Floor of a delivery drone's body; arms, legs and electronics fasten to it. Datum: body centre, x across, y rearward, mm.
- Arm blocks at (±158,±185), pointing out at 45°, stop faces 8 inboard. M4 at 15 and 39 inboard, 3 mm dowels at 27, all 18 to either side.
- Leg flanges at y ±120.5 and ±159.5: M4 at x ±90.6 (into spacers) and ±116.6, dowels ±103.6.
- 1.5 mm walls: x ±163, 24 mm tabs at y 0,±120; y ±190, tabs at x ±80.
- M3: power board, on clinch standoffs, x ±69, y −100,−46,8; controller x ±16, y 26,98; modem (−93,99),(−59,25); receiver (86,77),(66,47); camera x ±35, y −201,−171; lead clamp x ±17, y −98.5,−69.5.
- Openings: 52x18 at (0,−84); 25 mm grommets (−120,92),(0,−146); aerial 6.5 mm (−68,−86).
- 44 N m per arm, shared with a deck 42 above. 40 yearly.

Every interface is a hole or slot in one plane, so this is a flat sheet of 6061, laser-cut and black anodised.

The deck above turns 44 N m into a pull of 44 / 0.042 = 1.05 kN at each arm. Over the 44 mm width of a block, less two 4.5 mm screw holes, 2 mm of sheet sees about 15 MPa.

The outline is 340 x 394 mm, with its corners cut at 45° on the blocks' stop faces so that the arms can fold past. The front camera screws lie at y −201, beyond the body's edge at −197, so an 84 mm wide tab reaches 14 mm further.

Dowels set the position of blocks and flanges, so their M4 screws can have easy 4.5 mm holes. The outer flange, camera and clamp screws come from below, where nobody can hold a nut inside; their holes are sized for clinch nuts. Wall slots have 0.25 mm of play for sealant.

CAD program (CadQuery, mm):

```python
"""Lower plate, its underside on z = 0. Z_LOW and the heights reckoned from it are above the ground."""

import math
import cadquery as cq

PLATE_T, WALL_T = 2, 1.5
Z_LOW, DECK_GAP = 692, 40  # underside of the lower plate; room between the plates
Z_FLOOR = Z_LOW + PLATE_T
Z_MID = Z_FLOOR + DECK_GAP / 2
BODY_W, BODY_L = 340, 394
NOSE_W, NOSE_L = 84, 14  # tab that carries the camera
WALL_X = 163
WALL_Y = 190
TAB_L = 24
TAB_PLAY = 0.25
SIDE_TABS, END_TABS = (-120, 0, 120), (-80, 80)
M3_CLEAR, M4_CLEAR, M3_CLINCH, M4_CLINCH, SMA_HOLE = 3.4, 4.5, 4.2, 5.4, 6.5  # ISO 273 holes, clinch nut holes, SMA bulkhead
DOWEL_HOLE = 3.1
HINGE_X = 158
HINGE_Y = 185
HEADINGS = (45, 135, -135, -45)
STOP = 8  # from the arm's hinge pin to the block's stop face
BLOCK_SCREWS, BLOCK_DOWELS = ([(x, y) for x in xs for y in (-18, 18)] for xs in ((-15, -39), (-27,)))
SKID_X = 348
SKID_Z = 15
LEG_Y = 140
LEAN = 20
FLANGE_XS, FLANGE_Y = (-11, 15), 19.5  # inner screws go into spacers, outer ones into clinch nuts
FLANGE_DOWELS = [(sum(FLANGE_XS) / 2, s * FLANGE_Y) for s in (-1, 1)]
SIN, COS = math.sin(math.radians(LEAN)), math.cos(math.radians(LEAN))
LEG_SPAN = (Z_LOW - SKID_Z) / COS
LEG_TOP_X = SKID_X - LEG_SPAN * SIN
BOARD_Y = -46
STANDOFF_L = 12
BOARD_HOLES = [(x, y) for x in (-69, 69) for y in (-54, 0, 54)]
Z_BOARD = Z_LOW + STANDOFF_L
LOOM_GROMMET = (-120, 92)
GIMBAL_WAY = (0, -146)
GROMMET_HOLE = 25
LEADS_Y = -84
LEADS_OPENING = (52, 18, 5)
GRIP_SCREWS = [(14.5, s * 17) for s in (-1, 1)]
FC_AT = (0, 62)
FC_FEET = [(FC_AT[0] + x, FC_AT[1] + y) for x in (-16, 16) for y in (-36, 36)]
MODEM_AT = (-76, 62)
MODEM_SIZE = (90, 50, 22)
RECEIVER_AT = (76, 62)
RECEIVER_SIZE = (36, 46, 16)
BOX_FOOT = 8
GIMBAL_Y = -186
GIMBAL_SCREWS = [(x, GIMBAL_Y + y) for x in (-35, 35) for y in (-15, 15)]  # from below
BELLY_AERIAL = (-68, -86)


def place(x, y, z, turn=0):
    """A place at (x, y, z), turned about z."""
    return cq.Location(cq.Vector(x, y, z), cq.Vector(0, 0, 1), turn)


def spots(places, points):
    """Where points of each place lie in plan."""
    return [(at * cq.Location(cq.Vector(*point))).toTuple()[0][:2] for at in places for point in points]


ROOTS = [place(math.copysign(HINGE_X, 90 - abs(h)), math.copysign(HINGE_Y, h), Z_MID, h) for h in HEADINGS]
CORNERS = [(1, 1), (-1, 1), (-1, -1), (1, -1)]
FLANGES = [place(s * LEG_TOP_X, e * LEG_Y, Z_LOW, 90 - 90 * s) for s, e in CORNERS]
SPACERS, FLANGE_NUTS = (spots(FLANGES, [(x, -FLANGE_Y), (x, FLANGE_Y)]) for x in FLANGE_XS)
BOARD, MODEM, RECEIVER = place(0, BOARD_Y, Z_BOARD, 180), place(*MODEM_AT, Z_FLOOR, 90), place(*RECEIVER_AT, Z_FLOOR)
MODEM_FEET, RECEIVER_FEET = ([(s * (size[0] / 2 - BOX_FOOT), s * (size[1] / 2 - BOX_FOOT)) for s in (-1, 1)] for size in (MODEM_SIZE, RECEIVER_SIZE))
BOX_FEET = spots([MODEM], MODEM_FEET) + spots([RECEIVER], RECEIVER_FEET)
STANDOFFS, DOWELS = spots([BOARD], BOARD_HOLES), spots(ROOTS, BLOCK_DOWELS) + spots(FLANGES, FLANGE_DOWELS)
LEAD_CLAMPS = [place(0, LEADS_Y, Z_LOW, turn) for turn in (90, -90)]
FLOOR_NUTS = spots(LEAD_CLAMPS, GRIP_SCREWS) + GIMBAL_SCREWS


def deck(nose):
    """Blank of both plates, with the slots for the walls and the holes for blocks and spacers."""
    x, y = BODY_W / 2, BODY_L / 2
    cut = HINGE_X + HINGE_Y - STOP * math.sqrt(2)  # the corners end at the blocks' stop faces
    half = [(cut - y, -y), (x, x - cut), (x, cut - x), (cut - y, y)]
    if nose:
        half = [(NOSE_W / 2, -y - NOSE_L), (NOSE_W / 2, -y), *half]
    return (
        cq.Workplane("XY")
        .polyline(half + [(-a, b) for a, b in reversed(half)])
        .close()
        .extrude(PLATE_T)
        .edges("|Z")
        .fillet(6)
        .faces(">Z")
        .workplane(origin=(0, 0, 0))
        .pushPoints([(s * WALL_X, at) for s in (-1, 1) for at in SIDE_TABS])
        .rect(WALL_T + TAB_PLAY, TAB_L + TAB_PLAY)
        .cutThruAll()
        .pushPoints([(at, s * WALL_Y) for s in (-1, 1) for at in END_TABS])
        .rect(TAB_L + TAB_PLAY, WALL_T + TAB_PLAY)
        .cutThruAll()
        .pushPoints(spots(ROOTS, BLOCK_SCREWS) + SPACERS)
        .hole(M4_CLEAR)
    )


leads_w, leads_l, leads_r = LEADS_OPENING
leads = cq.Workplane("XY").center(0, LEADS_Y).rect(leads_w, leads_l).extrude(PLATE_T).edges("|Z").fillet(leads_r)
plate = deck(nose=True).cut(leads)
for d, places in ((M4_CLINCH, FLANGE_NUTS), (M3_CLINCH, STANDOFFS + FLOOR_NUTS), (M3_CLEAR, FC_FEET + BOX_FEET), (SMA_HOLE, [BELLY_AERIAL]),
                  (GROMMET_HOLE, [LOOM_GROMMET, GIMBAL_WAY]), (DOWEL_HOLE, DOWELS)):
    plate = plate.faces(">Z").workplane(origin=(0, 0, 0)).pushPoints(places).hole(d)

result = plate
```
